- The top of a steered wheel's fork: joins the swivel stem to two side plates and shields the tyre.
- Datum: the stem's lower face, on the swivel axis; x along the wheel, y across, z up; mm.
- Stem: face 50 across, with a 20 spigot 4 long and four M6 threads on a 36 circle at 45°. The fork must come off from below.
- Tyre: 200 x 72, axle at z = −117.
- Side plates: their upper parts lean in and meet this part's edges at y = ±31. They are joined to it for good.
- Above, a fixed face lies at z = 8.
- Load: 830 N upright, and 580 N sideways at the ground, 217 below: 126 N m.
- Thrown grass and stones, wet.
- Needed: 600 a year, two per machine.

The part has to bridge the tyre closely and give the side plates long edges to be welded to. A 62 mm wide strip of 5 mm S235 with two bends does that; it is laser-cut, bent, welded and powder-coated.

- **Flat top:** it bolts to the stem through four 6.6 mm holes, and a 20.3 mm hole centres it. The tyre runs 12 mm below, which leaves about 6 mm under the heads of M6 screws put in from below.
- **Slopes:** both ends are bent down by 49°, 50 mm from the axis, and run on for 60 mm. Their inner faces pass the tyre with 9.5 mm to spare. They catch what it throws up and lengthen the weld to the sides.
- **Strength:** the sideways load is a couple of 126 / 0.062 = 2.0 kN at the edges. On the side that is pressed up, the stem's face ends 6 mm from the edge, so the plate has hardly any span to bend over. The side that is pulled down hangs on two screws, 18.3 mm from the edge: 2.03 kN x 18.3 mm = 37 N m. If only 60 mm of the plate's length carries that, less the two holes, its section is 46.8 x 5² / 6 = 195 mm³ and the stress 190 N/mm², below the 235 at which S235 yields.

CAD program (CadQuery, mm):

```python
"""Fork roof. Here z runs up from the floor: the stem's lower face, z = 0 in the brief, lies at z = 217."""

import math
import cadquery as cq

CLEAR = {3: 3.4, 4: 4.5, 5: 5.5, 6: 6.6, 8: 9, 10: 11, 12: 13}

ROOF_Z = 217
ROOF_T = 5
STEM_PCD = 36
ROOF_W, ROOF_HALF, ROOF_SLOPE, ROOF_EAVE = 62, 50, 49, 60

slope = math.radians(ROOF_SLOPE)
x, z = ROOF_HALF + ROOF_EAVE * math.cos(slope), ROOF_Z - ROOF_EAVE * math.sin(slope)
right = [
    (ROOF_HALF - ROOF_T * math.tan(slope / 2), ROOF_Z - ROOF_T),
    (x - ROOF_T * math.sin(slope), z - ROOF_T * math.cos(slope)),
    (x, z),
    (ROOF_HALF, ROOF_Z),
]
left = [(-px, pz) for px, pz in reversed(right)]

# the folded sheet, with its bends rounded outside and inside
roof = cq.Workplane("XZ").polyline(right + left).close().extrude(ROOF_W / 2, both=True)
roof = roof.faces(">Z").edges("|Y").fillet(2 * ROOF_T + 1)
roof = roof.faces("|Z").faces("<Z").edges("|Y").fillet(ROOF_T + 1)

# the stem's bore and its screws
roof = (
    roof.faces(">Z")
    .workplane(origin=(0, 0, ROOF_Z))
    .hole(20.3)
    .polarArray(STEM_PCD / 2, 45, 360, 4)
    .hole(CLEAR[6])
)

result = roof
```
